Design the ply from which a servo motor's 53 mm long stator core is stacked. The core carries twelve coils, one to a tooth, each of 44 turns of 0.605 mm wire in five layers over 0.25 mm of slot insulation, and a ten-pole rotor of 29.4 mm diameter turns inside it at up to 5000 rpm. The stack is shrunk into an aluminium bore of 54.00 mm ± 0.01 that reaches about 94 °C, and must pass on 3.82 N m even if the fit loosens. For that a 2 mm spring pin reaches in from outside to 26 mm from the axis, in line with one tooth. Production takes 10.6 million plies a year, for 100,000 motors.

Flux alternates at up to 417 Hz at 5000 rpm, so the ply is insulated electrical steel, M400-50A, 0.5 mm thick. At millions a year it comes from a progressive die.

The bore is 30 mm, which leaves 0.3 mm round the rotor. The outside is 54.09 mm. Aluminium outgrows steel by about 0.04 mm at 94 °C, so a nominal ply is still 0.05 mm tight.

Teeth are 4.2 mm wide. Each sends half its flux either way round the rim, which needs 2.1 mm, and the rim has at least that behind every slot corner but the two beside the pin's notch. There 1.77 mm is left between corner and notch, so the flux is 2.1 / 1.77 = 1.19 times as dense as in the tooth. That neck is only about 1 mm long: even at 20 kA/m it takes 20 ampere-turns, against some 215 for 0.9 T across the 0.3 mm round the rotor, so the notch can stay. The tooth tips widen to 6 mm, leaving slots 1.8 mm open at the bore for the winding needle. Slot floors lie 24.5 mm from the axis, with 0.5 mm corners.

The pin's notch is 2.3 mm wide and lies behind a tooth, where the steel is deepest. At peak torque the pin pushes on it with 3.82 / 0.0265 = 144 N.

CAD program (build123d, mm):

```python
"""Stator lamination."""

from math import atan2, cos, radians, sin, tan
from build123d import *

FRAME = 60
TEETH = 12
PLY = 0.5
STATOR_D = 54.09
AIR_D = 30
PIN_L = 4
PIN_SLOT = 2.3
PIN_FOOT = FRAME / 2 - PIN_L
TOOTH_W, SHOE_W, SHOE_TIP, SHOE_ROOT, SLOT_FLOOR, SLOT_R = 4.2, 6, 15.5, 16.2, 24.5, 0.5
HALF_PITCH = 180 / TEETH


def spun(point, degrees):
    x, y = point
    return x * cos(radians(degrees)) - y * sin(radians(degrees)), x * sin(radians(degrees)) + y * cos(radians(degrees))


def slot_corner(x, off=0):
    """Where a line along a tooth, x from its middle, meets the slot's floor."""
    return (SLOT_FLOOR - off - x * sin(radians(HALF_PITCH))) / cos(radians(HALF_PITCH))


def slot_outline(off, start):
    """One slot about its own middle line on Y, this far from the steel: opening, shoe, flank and floor."""
    mitre = off * tan(atan2((SHOE_W - TOOTH_W) / 2, SHOE_ROOT - SHOE_TIP) / 2)
    shoe, flank = SHOE_W / 2 + off, TOOTH_W / 2 + off
    side = [spun(p, HALF_PITCH) for p in ((shoe, start), (shoe, SHOE_TIP + mitre), (flank, SHOE_ROOT + mitre), (flank, slot_corner(flank, off)))]
    return [*side, *[(-x, y) for x, y in side[::-1]]]


SLOT = slot_outline(0, AIR_D / 2 - 1)
PIN_NOTCH = [(-PIN_SLOT / 2, PIN_FOOT - 0.1), (PIN_SLOT / 2, PIN_FOOT - 0.1), (PIN_SLOT / 2, STATOR_D / 2 + 0.3), (-PIN_SLOT / 2, STATOR_D / 2 + 0.3)]

with BuildPart() as lamination:
    with BuildSketch(mode=Mode.PRIVATE) as slot:
        Polygon(*SLOT, align=None)
        fillet(slot.vertices().group_by(Axis.Y)[-1], SLOT_R)
    with BuildSketch():
        Circle(STATOR_D / 2)
        Circle(AIR_D / 2, mode=Mode.SUBTRACT)
        with PolarLocations(0, TEETH, HALF_PITCH):
            add(slot.sketch, mode=Mode.SUBTRACT)
        Polygon(*PIN_NOTCH, align=None, mode=Mode.SUBTRACT)
    extrude(amount=PLY)

result = lamination.part
```
